Design the end cap that closes an 18 mm air cylinder and carries a small magnetic gripper on a robot arm. Taking the joint with the 30 mm square cylinder body as zero, the piston's top rises to 4 mm below it and must meet a 10 mm diameter, 3 mm high rubber bumper with 0.3 mm of squeeze; four M2.5 x 12 screws at ±11.8 mm enter threads 5 mm deep in the body; a 15.5 x 1.5 O-ring seals the bore; and a sensor lead comes up a 5.2 mm slot 5 mm off centre, whose floor is 12.5 mm from the axis. The arm needs two M5 threads 21 mm apart, two 3 mm H7 dowel holes 19 mm apart across them and a central blind G1/8 thread, and the cap must bear 254 N of air load plus 118 N of pull, and 49 N of side load at the gripper's sole, 60 mm below the joint, on 800 units a year.

The air load and the pull add up to 372 N, or 93 N on each screw. The side load tilts the joint with 49 x 60 = 2940 N mm, which two screws a side, 23.6 mm apart, take with 62 N each. The worst screw bears 155 N, which is 46 MPa in an M2.5. Aluminium 6061-T6, milled from 35 mm square bar in two set-ups and anodised, is ample.

- The cap is 11 mm high. The G1/8 hole is 9.4 mm deep and stays blind, with 2.9 mm of metal above the bumper's seat.
- A 17.94 mm spigot, 3.5 mm long, centres the cap in the bore. Its groove is 15.6 mm in diameter, which squeezes the 1.5 mm O-ring to 1.2 mm, or 20%.
- The bumper sits in a recess 2.2 mm deep in the spigot. Its tip then reaches 4.3 mm below the joint, 0.3 mm past the raised piston.
- Screw heads sink 3 mm into the top, so that the mounting face is clear and 8 mm is clamped.
- A half-round groove down one side carries the sensor's lead.

The part in CadQuery (millimetres):

```python
"""Top cap."""

import math
import cadquery as cq

WIDTH = 30
HALF = WIDTH / 2
CAP_H = 11
CAP_CORNER = 1.3
LAND = 2  # the body's land behind the sensor slot stands this far proud
M5 = (5, 0.8, 4.2)
G1_8 = (9.73, 0.907, 8.8)  # ISO 228
POINT = 118  # of a twist drill
MOUTH = 0.25  # chamfer at the mouth of a hole
EDGE = 0.3  # broken edges and lead-ins
MOUNT_DOWEL = 3
TOP_THREADS = [(0, -10.5), (0, 10.5)]
TOP_DOWELS = [(-9.5, 0), (9.5, 0)]
TOP_THREAD_DEPTH = 7.5
TOP_DRILL_DEPTH = 8.9
TOP_DOWEL_DEPTH = 6
PORT_THREAD_DEPTH = 8  # a fitting's 6 mm stud and 2 more
PORT_DEPTH = 9.4  # leaves 2.9 above the bumper's seat
SLOT_Y = 5
SLOT_MOUTH = 5.2
SLOT_DEPTH = 4.5
SLOT_FLOOR = -HALF - LAND + SLOT_DEPTH
SCREW_AT = 11.8
SCREWS = [(i * SCREW_AT, j * SCREW_AT) for i, j in ((-1, -1), (1, -1), (1, 1), (-1, 1))]
SCREW_GRIP = 8
SCREW_HOLE = 2.8
SCREW_SINK = 4.8
SPIGOT = 17.94
SPIGOT_H = 3.5
CAP_GROOVE = (15.6, 0.8, 2)
BUMPER_SEAT = (12, 2.2)  # the raised piston squeezes the bumper by 0.3


def point(d):
    """Length of a twist drill's point."""
    return d / 2 / math.tan(math.radians(POINT / 2))


def hole(d, depth, thread=None, flat=False, mouth=MOUTH):
    """A blind hole down from z = 0; thread is (major diameter, depth)."""
    r = (thread[0] if thread else d) / 2
    top = [(r + mouth, 0), (r, -mouth)] if mouth else [(r, 0)]
    step = [(r, -thread[1]), (d / 2, -thread[1])] if thread else []
    bottom = [(d / 2, -depth), (0, -depth - (0 if flat else point(d)))]
    return (
        cq.Workplane("XZ")
        .polyline([(0, 0), *top, *step, *bottom])
        .close()
        .revolve(360, (0, 0), (0, 1))
    )


def tapped(size, thread_depth, drill_depth, **how):
    return hole(size[2], drill_depth, (size[0], thread_depth), **how)


def square(corner):
    """The tool's section with chamfered corners, clockwise from the front left."""
    a, b = HALF, HALF - corner
    return [(-b, -a), (-a, -b), (-a, b), (-b, a), (b, a), (a, b), (a, -b), (b, -a)]


groove_d, groove_z, groove_w = CAP_GROOVE
centre = tapped(G1_8, PORT_THREAD_DEPTH, PORT_DEPTH, flat=True)
thread, dowel_hole = tapped(M5, TOP_THREAD_DEPTH, TOP_DRILL_DEPTH), hole(MOUNT_DOWEL, TOP_DOWEL_DEPTH)

cap = (
    cq.Workplane("XY")
    .polyline(square(CAP_CORNER))
    .close()
    .extrude(CAP_H)
    .faces(">Z")
    .edges()
    .chamfer(EDGE)
)

# Spigot with its O-ring groove and the bumper's seat
spigot = cq.Workplane("XY").circle(SPIGOT / 2).extrude(-SPIGOT_H).faces("<Z").edges().chamfer(EDGE)
groove = (
    cq.Workplane("XY", origin=(0, 0, -groove_z))
    .circle(SPIGOT / 2)
    .circle(groove_d / 2)
    .extrude(-groove_w)
)
seat = cq.Workplane("XY", origin=(0, 0, -SPIGOT_H)).circle(BUMPER_SEAT[0] / 2).extrude(BUMPER_SEAT[1])
cap = cap.union(spigot).cut(groove).cut(seat)

# Groove for the sensor's lead
lead = (
    cq.Workplane("XY")
    .center(SLOT_FLOOR - SLOT_MOUTH / 2, SLOT_Y)
    .circle(SLOT_MOUTH / 2)
    .extrude(CAP_H)
)
cap = cap.cut(lead)

cap = cap.cut(centre.translate((0, 0, CAP_H)))
for x, y in TOP_THREADS:
    cap = cap.cut(thread.translate((x, y, CAP_H)))
for x, y in TOP_DOWELS:
    cap = cap.cut(dowel_hole.translate((x, y, CAP_H)))
cap = (
    cap.copyWorkplane(cq.Workplane("XY", origin=(0, 0, CAP_H)))
    .pushPoints(SCREWS)
    .cboreHole(SCREW_HOLE, SCREW_SINK, CAP_H - SCREW_GRIP)
)

result = cap
```
